A robot's flipper is waved by a small servo, and visitors will tug at it. This shaft joins the two and must keep push and pull away from the servo. Distances run inward from the outer bush's flange.

- Two plain bushes, bore 8 mm, each 7.5 long; their outer flange faces lie at 0 and 17.
- Servo horn's face at 25, with a centring hole 8 across and 2 deep. A 3.5 mm washer on it has a slot 3.02 wide and 10.5 long.
- A disc of 38 mm carries the flipper. Its back lies 0.5 outside the outer flange; it must come off with one screw and go back at the same angle.
- A fixed stop pin's groove in that disc starts 10.7 from the axis.
- Servo torque is 0.5 N m at stall; a pull on the flipper bends the shaft with 3.9 N m.
- 40 a year.

Bending governs. In an 8 mm shaft, at the section weakened by the screw's thread, 3.9 N m gives 3,900 / 47 = 83 MPa, comfortable for stainless 303. That steel also turns cleanly and runs well in plain bushes.

A head of 17.5 mm takes a push on the outer bush; a circlip groove behind the inner bush takes a pull. The servo feels neither.

The disc sits over the head, which is 3.5 mm long and stays inside the stop groove. One flat on the head, 6.5 mm from the axis, sets the disc's angle, and an M4 thread in the end clamps it.

The inner end is milled to a 3 mm tang that slides in the washer's slot. With 0.02 mm of clearance over 8 mm, the play is 0.3°. At stall the tang sees about 27 MPa in torsion. It runs on 1.2 mm into the horn and centres it.

The part in build123d (millimetres):

```python
"""Shoulder shaft. Head and circlip keep a visitor's push and pull off the servo. The tang's end centres the horn.

z points out toward the flipper; the outer bush's flange face lies at z = -14.
"""

from build123d import *

LEAD_IN = 0.5
SHAFT_D, SHAFT_HEAD_D, SHAFT_HEAD_L, SHAFT_FLAT, SHAFT_FLAT_CORNER, SHAFT_END = 8, 17.5, 3.5, 6.5, 3.5, -10
TANG_T = 3
TANG_PILOT_L = 1.2
GROOVE_D = 7.6
GROOVE_W = 0.9
GROOVE_EDGE = 1
BUSH_FLANGE_T = 1
BRACKET_FACE = -15
BRACKET_T = 27
BRACKET_WALL = 15
ARM_SERVO = dict(w=20, l=34, h=23, nose=9.5, horn_d=16, horn_h=3, horn_pcd=12, m=2, tap=5, front=[(x, y) for x in (-8, 8) for y in (-7.5, 22.5)], side=[])
DOWN = (Align.CENTER, Align.CENTER, Align.MAX)
ARM_SERVO_FACE = BRACKET_FACE - BRACKET_T


def turned(points):
    """A solid of revolution about z, from (diameter, z) corners."""
    with BuildPart(mode=Mode.PRIVATE) as part:
        with BuildSketch(Plane.XZ):
            with BuildLine():
                Polyline(*[(d / 2, z) for d, z in points], close=True)
            make_face()
        revolve(axis=Axis.Z)
    return part.part


def rods(places, diameter, length):
    """Cylinders that run from each place along its -z: bosses, or holes."""
    return [place * Solid.make_cylinder(diameter / 2, length, Plane.XY.offset(-length)) for place in places]


def shaft_head(play=0):
    """The section of the shaft's head, whose one flat clocks the disc."""
    with BuildSketch(mode=Mode.PRIVATE) as head:
        Circle(SHAFT_HEAD_D / 2 + play)
        with Locations((0, -SHAFT_FLAT - play)):
            Rectangle(SHAFT_HEAD_D, SHAFT_HEAD_D, align=(Align.CENTER, Align.MAX), mode=Mode.SUBTRACT)
        fillet(head.vertices().group_by(Axis.Y)[0], SHAFT_FLAT_CORNER + play)
    return head.sketch


ARM_HORN_TOP, GROOVE_TOP = ARM_SERVO_FACE + ARM_SERVO["horn_h"], BRACKET_FACE - BRACKET_WALL - BUSH_FLANGE_T - 0.1
SHAFT_HEEL, TANG_ROOT, SHAFT_COLLAR, JOURNAL_D = ARM_HORN_TOP - TANG_PILOT_L, GROOVE_TOP - GROOVE_W - GROOVE_EDGE, SHAFT_END - SHAFT_HEAD_L, SHAFT_D - 0.03
SHAFT_PROFILE = [(JOURNAL_D - 0.6, SHAFT_HEEL), (JOURNAL_D, SHAFT_HEEL + 0.3), (JOURNAL_D, SHAFT_COLLAR), (SHAFT_HEAD_D, SHAFT_COLLAR)]
HEAD_PROFILE = [(SHAFT_HEAD_D - 2 * LEAD_IN, SHAFT_END), (SHAFT_HEAD_D, SHAFT_END - LEAD_IN)]
SHAFT_TAP = 10

with BuildPart() as shaft:
    add(turned([(0, SHAFT_HEEL), *SHAFT_PROFILE, *HEAD_PROFILE[::-1], (0, SHAFT_END)]))
    with BuildSketch(Plane.XY.offset(SHAFT_COLLAR)):
        Rectangle(2 * SHAFT_HEAD_D, SHAFT_HEAD_D, align=(Align.CENTER, Align.MAX))
        add(shaft_head(), mode=Mode.SUBTRACT)
    extrude(amount=SHAFT_HEAD_L, mode=Mode.SUBTRACT)
    add(turned([(GROOVE_D, GROOVE_TOP), (SHAFT_D, GROOVE_TOP), (SHAFT_D, GROOVE_TOP - GROOVE_W), (GROOVE_D, GROOVE_TOP - GROOVE_W)]), mode=Mode.SUBTRACT)
    with Locations(*[(x, 0, TANG_ROOT) for x in (-TANG_T / 2 - 2, TANG_T / 2 + 2)]):
        Box(4, SHAFT_D, SHAFT_D, align=DOWN, mode=Mode.SUBTRACT)
    add(rods([Pos(0, 0, SHAFT_END)], 4, SHAFT_TAP), mode=Mode.SUBTRACT)

result = shaft.part
```
